A quadcopter's 9 g camera floats on a flat carrier that buttons onto three rubber mounts, two in front at 16 mm each side of the centre line and one on the line 21.3 mm behind them; each mount has a neck 3.4 mm across and 1 mm long. Two side brackets push on from the middle outward and are glued there, 8 mm behind the front mounts, with sockets 3.7 x 1.1 mm and 2 mm deep whose mouths stop 12 mm from the centre line, and the 20 mm wide camera sits between them. A finger may push one bracket sideways with 10 N, 3.3 mm above the carrier's mid-thickness, with or without the camera fitted; 10,000 are needed a year.

The mounts' necks ask for a 1 mm sheet, so the carrier is routed from glass-epoxy laminate (G10), strong and non-conducting. It is a wishbone: three eyes with 3 mm holes, two arms 3.6 mm wide, and a 3.2 mm rear bar that leaves the middle open for the camera.

A tenon 3.6 mm wide and 1.9 mm long points inward from each arm, 0.1 mm short of the camera's side. Small reliefs at its roots clear the cutter's radius, so the socket can stop on the arm's edge. They leave 3.28 mm, which sees 33 / 0.546 = 60 MPa under the finger.

The rear bar is the weak spot. If the rear mount alone holds, 10 N gives 78 MPa in the bar's plane and 62 MPa across it. Phenolic laminate of about 120 MPa would bear only 8.6 N, short of the 10 N asked. With the camera fitted both arms share the push, at about 70 MPa. So the sheet is G10: at about 300 MPa against 78 + 62 = 140 MPa, the bar bears 21 N. The carrier weighs 0.48 g, 0.13 g more than in phenolic, and the glass asks for carbide cutters and dust extraction.

CAD program (CadQuery, mm):

```python
"""Camera platform. The origin is on the centre line, 55 mm behind the front mounts; x points to the rear, and z = 0 is the underside."""

from math import sqrt
import cadquery as cq

LEAD_IN = 0.3
PLAY = 0.1                           # between a tenon's end and the camera
BLEND_R = 0.8                                    # the fillets at the eyes have twice this radius
PRONG_X = -55
PRONG_Y = 16
NOSE_X = -33.7
DAMPERS = ((PRONG_X, -PRONG_Y), (PRONG_X, PRONG_Y), (NOSE_X, 0))
DAMPER_HOLE = 3
DECK_T = 1                           # G10 glass-epoxy sheet; in phenolic the rear bar would be too weak
DECK_EYE_R = 2.4
DECK_IN, DECK_OUT, DECK_BAR_W = 12, 15.6, 3.2
DECK_IN_R, DECK_OUT_R = 6, 7
CAMERA_W = 20
CAMERA_X = -47
CHEEK_W = 4.6
TENON_W, TENON_RELIEF_R = 3.6, 0.55              # a tenon on each arm enters its side bracket's socket
SOCKET_W = 6.2
SOCKET_L = DECK_IN - CAMERA_W / 2


def both_sides(*corners):
    """The corners of the +y half, followed by their mirror images."""
    return [*corners, *[(x, -y) for x, y in reversed(corners)]]


def at_eye(edge):
    """Whether an upright edge is a sharp corner between an eye and the wishbone."""
    at = edge.Center()
    return at.x < PRONG_X + DECK_EYE_R or 0.1 < abs(at.y) < DECK_EYE_R


bar, relief = DECK_BAR_W / 2, TENON_RELIEF_R / sqrt(2)
outer_bend_x = CAMERA_X - CHEEK_W / 2
inner_bend_x = CAMERA_X - SOCKET_W / 2 - 1.2

# A wishbone with three eyes, and a tenon for a side bracket on each arm.
platform = (
    cq.Workplane("XY")
    .polyline(both_sides(
        (NOSE_X + bar, DECK_OUT), (outer_bend_x, DECK_OUT), (PRONG_X, PRONG_Y + 1), (PRONG_X, PRONG_Y - 2),
        (inner_bend_x, DECK_IN), (NOSE_X - bar, DECK_IN)))
    .close()
    .extrude(DECK_T)
)
for x, radius in ((NOSE_X + bar, DECK_OUT_R), (outer_bend_x, DECK_OUT_R), (inner_bend_x, 1), (NOSE_X - bar, DECK_IN_R)):
    platform = platform.edges("|Z").filter(lambda e: abs(e.Center().x - x) < 0.01).fillet(radius)

eyes = cq.Workplane("XY").pushPoints(DAMPERS).circle(DECK_EYE_R).extrude(DECK_T)
platform = platform.union(eyes).edges("|Z").filter(at_eye).fillet(2 * BLEND_R)

tenons = (
    cq.Workplane("XY")
    .pushPoints([(CAMERA_X, -DECK_IN), (CAMERA_X, DECK_IN)])
    .rect(TENON_W, 2 * (SOCKET_L - PLAY))
    .extrude(DECK_T)
    .edges("|Z")
    .fillet(LEAD_IN)
)
reliefs = (                          # clears the cutter's radius from the tenons' roots
    cq.Workplane("XY", origin=(CAMERA_X, 0, 0))
    .rarray(TENON_W + 2 * relief, 2 * (DECK_IN - relief), 2, 2)
    .circle(TENON_RELIEF_R)
    .extrude(DECK_T)
)
holes = cq.Workplane("XY").pushPoints(DAMPERS).circle(DAMPER_HOLE / 2).extrude(DECK_T)

result = platform.union(tenons).cut(reliefs).cut(holes)
```
